Inside a motor's connector hood, four snap-in sockets need a panel, so that the hood can be unplugged from the motor. Datum: the hood's centre, X across, Z along, in mm.
- Socket bodies, X by Z: power 9.5 x 32 at (0, 4); brake 6.4 x 8.4 at (12, -7.5); thermistor 5.4 x 9.4 at (12, 3.5); signal 6.6 x 11.6 at (11.5, 16). Their catches grip a panel of 1.5, and their flanges stand out 0.5 all round.
- Hood: three M3 threads at (±19, -15) and (0, 32).
- Cavity at that height: about 47 x 72.
- It takes the push and pull of the plugs by hand, at up to 100 °C, and leads lie against it.
- Wanted: 3000 a year.

The catches ask for a 1.5 mm panel, and 1.52 mm stainless 304 sheet is that. It stays flat and stiff under a plug at 100 °C and needs no plating on its cut edges. Laser cutting makes all the windows at once; the edges are then broken, because leads touch them.

Each window is 0.1 mm larger than its socket, so the sockets snap in without rattling. The narrowest web between windows, from thermistor to signal, is 1.9 mm, and the flanges of those two sockets lie 1 mm apart.

The plate measures 45 x 54 mm, centred 8.3 mm behind the hood's middle so that it reaches all three screws and still clears the cavity's walls. The screw holes are 3.4 mm.

The model, in CadQuery:

```python
"""Socket plate, from its own middle, which lies 8.3 behind the hood's centre: X across, Y along the hood (the brief's Z), Z through the sheet toward the motor."""

import cadquery as cq

CLEARANCE = {3: 3.4, 4: 4.5, 5: 5.5, 8: 9}
LEAD_PLUGS = {"Power": (7.5, 30), "Brake": (4.4, 6.4), "Thermistor": (3.4, 7.4), "Signal": (4.6, 9.6)}  # thickness and width
SOCKET_PLACES = {"Power": (0, 259), "Brake": (12, 247.5), "Thermistor": (12, 258.5), "Signal": (11.5, 271)}  # across the hood, and station along the motor; the hood's centre is at station 255
SOCKET_WALL = 1
SOCKET_PLATE_W, SOCKET_PLATE_L, SOCKET_PLATE_T, SOCKET_PLATE_Z, SOCKET_PLATE_CORNER, SOCKET_PLAY = 45, 54, 1.52, 263.3, 2, 0.1
SOCKET_SCREWS = [(-19, 240), (19, 240), (0, 287)]


def socket_size(circuit, play=0):
    return [size + 2 * SOCKET_WALL + play for size in LEAD_PLUGS[circuit]]


SOCKET_WINDOWS = [((x, z - SOCKET_PLATE_Z), socket_size(circuit, SOCKET_PLAY)) for circuit, (x, z) in SOCKET_PLACES.items()]
SOCKET_PLATE_HOLES = [(x, z - SOCKET_PLATE_Z) for x, z in SOCKET_SCREWS]


def make_socket_plate():
    plate = (
        cq.Workplane("XY")
        .box(SOCKET_PLATE_W, SOCKET_PLATE_L, SOCKET_PLATE_T, centered=(True, True, False))
        .edges("|Z")
        .fillet(SOCKET_PLATE_CORNER)
        .faces(">Z")
        .workplane(origin=(0, 0, SOCKET_PLATE_T))
        .pushPoints(SOCKET_PLATE_HOLES)
        .hole(CLEARANCE[3])
    )
    for place, size in SOCKET_WINDOWS:
        plate = plate.cut(cq.Workplane("XY").center(*place).rect(*size).extrude(SOCKET_PLATE_T))
    return plate


result = make_socket_plate()
```
